- Lines a way through a refrigerator's roof for the customer's own probe, whose plug is 10 mm thick.
- Datum: the roof's outer face, on the port's upright axis. The roof sheet has a 16 mm hole. The inner ceiling's lower face is 78.4 mm down, and its sheet has a 15 mm hole.
- Foam rises between the two sheets after the sleeve is in. It must not enter the bore or leak out at the roof.
- A soft silicone stopper closes the port from above. It tapers from 14.2 mm to 12.8 mm over 10 mm, and its rim is 22 mm wide.
- No load beyond the foam's pressure and the push on the stopper.
- Up to 30 °C above, down to -2 °C below, where it is wiped with detergent and 70% ethanol.
- One per cabinet, 1,500 a year.

A long tube with a flange comes out of one mould in one piece, so I mould it in ABS. The core has to leave an 81 mm bore, and that decides the shape: the bore narrows from 13.6 mm at the flange to 12 mm at the cold end, about 0.6 degrees a side. At its narrowest a 10 mm plug still has 1 mm all round.

The outside tapers with the bore, which keeps the wall at 1.2 mm. It measures 16 mm where it fills the roof's hole and 14.4 mm at the lower end, so it drops easily through the 15 mm hole in the ceiling.

The flange is 26 mm wide and 1.5 mm thick. It laps 5 mm over the roof all round, room for a sealant that holds back the foam. The stopper is squeezed by 0.3 mm a side at the mouth.

The lower end stands 1 mm out of the ceiling, so that a cable does not rub on the sheet's edge. In the ceiling's hole it leaves a gap of 0.3 mm all round, and nothing on the part closes it: left open, it would let foam out right beside the open bore. So this gap gets a bead of sealant too, laid round the tube from inside the cabinet and set before foaming. I choose neutral-curing silicone, which bears wiping with ethanol. The bead is 3 mm wide and no higher than the tube's end, so it stays out of the bore. The form that backs the ceiling during foaming needs a recess there for tube and bead, 22 mm wide and 2 mm deep. ABS under ethanol is to be tested.

The model, in FreeCAD:

```python
"""Port sleeve. Lines the hole through the foam; it narrows from its flange down to the bore."""

import FreeCAD as App
import Part
from FreeCAD import Vector

WIDTH = 787
HALF = WIDTH / 2
ROOF = 1853
LINER = 0.6
STOUT = 1.5
RIM = 38
BREAKER_W = 42.5
BREAKER_T = 1.5
LINER_X = HALF - RIM - BREAKER_W + BREAKER_T
PAN_X = LINER_X + LINER  # the floor and ceiling pans lap outside the liner's wall
CEILING = ROOF - HALF + PAN_X
PORT_D = 12
PORT_RIM = 26

r, rim, length = PORT_D / 2, PORT_RIM / 2, ROOF - CEILING + 1
mouth = r + length / 100

bottom = Vector(0, 0, -length)  # 1 mm below the ceiling; a bead of silicone seals the gap round it before foaming
sleeve = Part.makeCone(r + 1.2, mouth + 1.2, length, bottom)
flange = Part.makeCylinder(rim, STOUT)
bore = Part.makeCone(r, mouth, length + STOUT, bottom)

result = sleeve.fuse(flange).cut(bore).removeSplitter()
Part.show(result)
```
